Joins a jack's tubular leg to the swivelling fork of its wheel. Heights are from the leg's lower edge.

- Leg: 46 mm outside, 42 mm bore, mild steel. A groove intrudes to 15.4 mm from the axis. A 5 mm drain hole is centred 8 mm up and must stay open.
- Below sit, in order: a 2 mm greased washer made to suit this part, the fork's 6 mm crown with a 20.5 mm hole, a 3 mm washer with a 21 mm hole, then a 5 mm retaining washer, 35 mm across, and an M12 x 20 bolt.
- The fork's cheeks are 52 mm apart inside.
- The fork must swivel freely with the bolt fully tight.
- Load: 4,450 N upward, 52 mm off the axis, in any direction.
- Wet and gritty. 100,000 a year.

The fork has to stay free under a tight bolt, so the bolt clamps on a shoulder. A 20 mm pivot stands 11.4 mm below the flange: 2 + 6 + 3 mm of washers and crown, plus 0.4 mm of play.

The load lies outside any flange that fits, so the fork tries to tilt. I make the flange 52 mm, equal to the gap between the cheeks, so it supports the crown 26 mm out toward the load. The retaining washer's far edge, 17.5 mm from the axis, then holds 4,450 × 26 / 43.5 = 2.66 kN. It pries about the pivot's opposite edge, 10 mm from the axis, so the bolt pulls about 2.66 × 27.5 / 10 = 7.3 kN, still easy for M12. The flange is 4 mm thick and stands 3 mm beyond the leg, a ledge for the weld.

Inside the leg a 30 mm square spigot clears the groove by 0.4 mm, and its clipped corners centre it in the bore. It is 6 mm deep, so it hardly covers the drain.

Low-carbon C10C cold-forms and welds well. At this volume the plug is headed without undercuts, then pierced and tapped.

CAD program (CadQuery, mm):

```python
"""End plug, drawn upside down: z runs downward from the flange's lower face, and the leg's lower edge is at z = -4."""

import cadquery as cq

LEAD_IN = 1
TUBE_WALL = 2
NUT_PLAY = 0.2
LEG_D = 46
LEG_BORE = LEG_D - 2 * TUBE_WALL
PLUG_D, PLUG_FLANGE, CASTER_WASHER_T = 52, 4, 2
SPIGOT_D, SPIGOT_AF = LEG_BORE - 2 * NUT_PLAY, 30  # square, to clear the groove
PLUG_DEPTH = 6
PIVOT_D = 20
PIVOT_WASHER_T = 3
BOLT_D = 12
FORK_T = 6
PIVOT_L = CASTER_WASHER_T + FORK_T + PIVOT_WASHER_T + 0.4

square = cq.Workplane("XY").rect(SPIGOT_AF, SPIGOT_AF).extrude(-(PLUG_FLANGE + PLUG_DEPTH))
flange = cq.Workplane("XY").circle(PLUG_D / 2).extrude(-PLUG_FLANGE)
pivot = cq.Workplane("XY").circle(PIVOT_D / 2).extrude(PIVOT_L)

plug = (
    cq.Workplane("XY")
    .circle(SPIGOT_D / 2)
    .extrude(-(PLUG_FLANGE + PLUG_DEPTH))
    .faces("<Z")
    .edges()
    .chamfer(LEAD_IN)
    .intersect(square)
    .union(flange)
    .union(pivot)
    .faces(">Z")
    .workplane()
    .hole(BOLT_D)
)

result = plug
```
